The driver is the cross head that links a piston rod to two jaw rollers. Origin on the rod axis at roller height, x toward the jaws, z up. The rollers, 13.97 mm in diameter and 22 long along y, turn on 8 mm pins at x = ±24. The rod's shoulder meets the driver at z = -8.5, with a 9.97 mm spigot 2 mm long and an M8 stud 16.8 mm long overall; it pulls with 1.7 kN. Flat anodised aluminium walls at x = ±32, each placed within ±0.02 mm, guide the driver where y is between 12.1 and 18.5 on either side; the anodised layer brings them 0.025 mm closer together. When one jaw touches first, its pin takes 8.8 kN and the guide 8.6 kN. The jaws, 22 mm wide, have round backs that reach in to x = ±8. There is room up to z = 10.5 and out to y = ±23. It runs greased, 500 a year.

I mill this from 42CrMo4 bought tempered to 30 HRC. It is strong enough as supplied, and with no heat treatment afterwards the reamed holes stay where they are.

A web 15 mm wide passes between the jaws' backs with 0.5 mm on each side. From it a fork 22.4 mm wide opens toward each jaw. The driver is 36 mm wide, so each cheek is 6.8 mm thick. If I allow 1 mm for chamfers and a relief on the pin, each hole takes 4,400 / (8 × 5.8) = 95 MPa. The fork's inner corners are relieved with R3.5, because a plain cutter radius would meet the jaw's edges.

The ends are ground to 63.92 mm overall, which leaves 0.08 mm between the bare guide walls and 4 mm of steel outside each pin hole. The anodised layer takes 0.025 mm of that play and the walls' places up to 0.04 mm, so as little as 0.015 mm may remain, and the length must not come out over 63.92 mm. With a height of 17 mm, 4.5 mm remains above and below the holes, and the M8 thread can run right through behind a 10 mm pilot bore.

The model, in CadQuery:

```python
"""Driver."""

import cadquery as cq

M8 = (8, 1.25, 6.8)
EDGE = 0.5  # chamfer on the four outer edges along y
LEAD = 0.4  # lead-in of the pilot bore and pin holes, and chamfer round the side faces
PIVOT_X = 42
JAW_W = 22
CRANK = 18
DRIVE_X = PIVOT_X - CRANK
DRIVER_W, DRIVER_BELOW, DRIVER_ABOVE, DRIVER_WEB = 36, 8.5, 8.5, 15
DRIVER_GAP, DRIVER_RELIEF_R, DRIVER_PLAY = JAW_W + 0.4, 3.5, 0.08  # the anodised layer takes 0.025 of the play
POCKET_L = 64
DRIVER_L, DRIVER_H = POCKET_L - DRIVER_PLAY, DRIVER_BELOW + DRIVER_ABOVE
DRIVE_PIN_SEAT = 8
SPIGOT_D = 10
PILOT_DEPTH = 2.5

driver = (
    cq.Workplane("XY", origin=(0, 0, -DRIVER_BELOW))
    .box(DRIVER_L, DRIVER_W, DRIVER_H, centered=(True, True, False))
    .edges("|Y")
    .chamfer(EDGE)
    .faces(">Y")
    .workplane(origin=(0, 0, 0))
    .rarray(2 * DRIVE_X, 1, 2, 1)
    .hole(DRIVE_PIN_SEAT)
    .faces("<Y or >Y")
    .edges()
    .chamfer(LEAD)
)

# A fork for each jaw, with relieved corners
web_x, gap_y = DRIVER_WEB / 2, DRIVER_GAP / 2
fork = (
    cq.Workplane("XY")
    .moveTo(web_x, -gap_y)
    .lineTo(web_x + 2 * DRIVE_X, -gap_y)
    .lineTo(web_x + 2 * DRIVE_X, gap_y)
    .lineTo(web_x, gap_y)
    .threePointArc(
        (web_x - DRIVER_RELIEF_R, gap_y - DRIVER_RELIEF_R),
        (web_x, gap_y - 2 * DRIVER_RELIEF_R),
    )
    .lineTo(web_x, -gap_y + 2 * DRIVER_RELIEF_R)
    .threePointArc(
        (web_x - DRIVER_RELIEF_R, -gap_y + DRIVER_RELIEF_R),
        (web_x, -gap_y),
    )
    .close()
    .extrude(DRIVER_H, both=True)
)
driver = driver.cut(fork).cut(fork.mirror("YZ"))

driver = (
    driver.faces("<Z")
    .workplane(origin=(0, 0, 0))
    .cboreHole(M8[0], SPIGOT_D, PILOT_DEPTH)
    .faces("<Z")
    .edges(cq.selectors.RadiusNthSelector(-1))
    .chamfer(LEAD)
)

result = driver
```
